- End guard on the outer side of a drone's right lamp. It keeps walls and edges off the LEDs.
- Measured from the lamp's middle: x along the lamp (the outer end is negative), y rearward, z up.
- The metal core ends at x = -13.5. Its top is at z = 12.5 and its back at y = 7.2. M2 threads, 7 mm deep, are at (y, z) = (-10.3, 0) and (-2, -9.2).
- LED boards face up, 30° above ahead and 30° below ahead. The LEDs' tops are 14.4 mm from the x axis, and the boards' corners 15.2 mm.
- The top board's rear edge is exposed along the whole lamp and needs cover too.
- A heat sink behind the core reaches up to z = 6.5 and needs free air.
- The rim may have to bear the loaded aircraft's weight, 22 N.
- 100 a year.

The LEDs need something that touches first, so the guard is a 3 mm disc of 20 mm radius, which stands 4.8 mm beyond the boards' corners. It is cut off at z = 15, still 0.6 mm above the upper LEDs, and at y = 10.5 behind.

A brow of 3 x 5 mm runs from the disc along the back of the core, between z = 10 and 15. It covers the top board's rear edge and stays 3.5 mm above the heat sink. It keeps 0.3 mm from the core, because a sintered face is not exact enough to touch along 27 mm.

Disc and brow are one piece in PA12. At the rim, 7.5 mm beyond the core's face, 22 N bends the disc by 22 × 7.5 / 21.6 = 8 MPa, far below the nylon's 48. The brow is weaker, for only the disc holds it: 22 N down on its free end, 26.7 mm out, would bend it by 22 × 26.7 / 12.5 = 47 MPa, which leaves no margin. It covers the board's edge, but must not carry the aircraft. Two countersunk M2 screws leave nothing standing out to catch on an edge.

The model, in CadQuery:

```python
"""Right pod guard."""

import math
import cadquery as cq

M2_CLEAR = 2.4
PRINT_PLAY = 0.3
POD_L = 27
POD_BACK = 7.2
POD_FLANGE_R, POD_FLANGE_T, POD_FLANGE_TOP, POD_FLANGE_BACK, POD_BROW = 20, 3, 15, 10.5, 5
POD_SCREWS = [(-10.3, 0), (-2, -9.2)]

end = -1

span = (end * POD_L / 2, end * (POD_L / 2 + POD_FLANGE_T))
flange = (
    cq.Workplane("YZ", origin=(span[1], 0, 0))
    .moveTo(POD_FLANGE_BACK, -math.sqrt(POD_FLANGE_R**2 - POD_FLANGE_BACK**2))
    .lineTo(POD_FLANGE_BACK, POD_FLANGE_TOP)
    .lineTo(-math.sqrt(POD_FLANGE_R**2 - POD_FLANGE_TOP**2), POD_FLANGE_TOP)
    .threePointArc((-POD_FLANGE_R, 0), (POD_FLANGE_BACK, -math.sqrt(POD_FLANGE_R**2 - POD_FLANGE_BACK**2)))
    .close()
    .extrude(POD_FLANGE_T)
    .edges("|X")
    .fillet(1.5)
)

# a brow behind the top board
brow = cq.Workplane("XY").box(
    POD_L - PRINT_PLAY, POD_FLANGE_BACK - POD_BACK - PRINT_PLAY, POD_BROW, centered=False
).translate((span[0], POD_BACK + PRINT_PLAY, POD_FLANGE_TOP - POD_BROW))
flange = flange.union(brow)

outside = cq.Plane(origin=(span[1], 0, 0), xDir=(0, -1, 0), normal=(end, 0, 0))
result = (
    flange.copyWorkplane(cq.Workplane(outside))
    .pushPoints([(-y, z) for y, z in POD_SCREWS])
    .cskHole(M2_CLEAR, 4.5, 90, depth=POD_FLANGE_T)
)
```
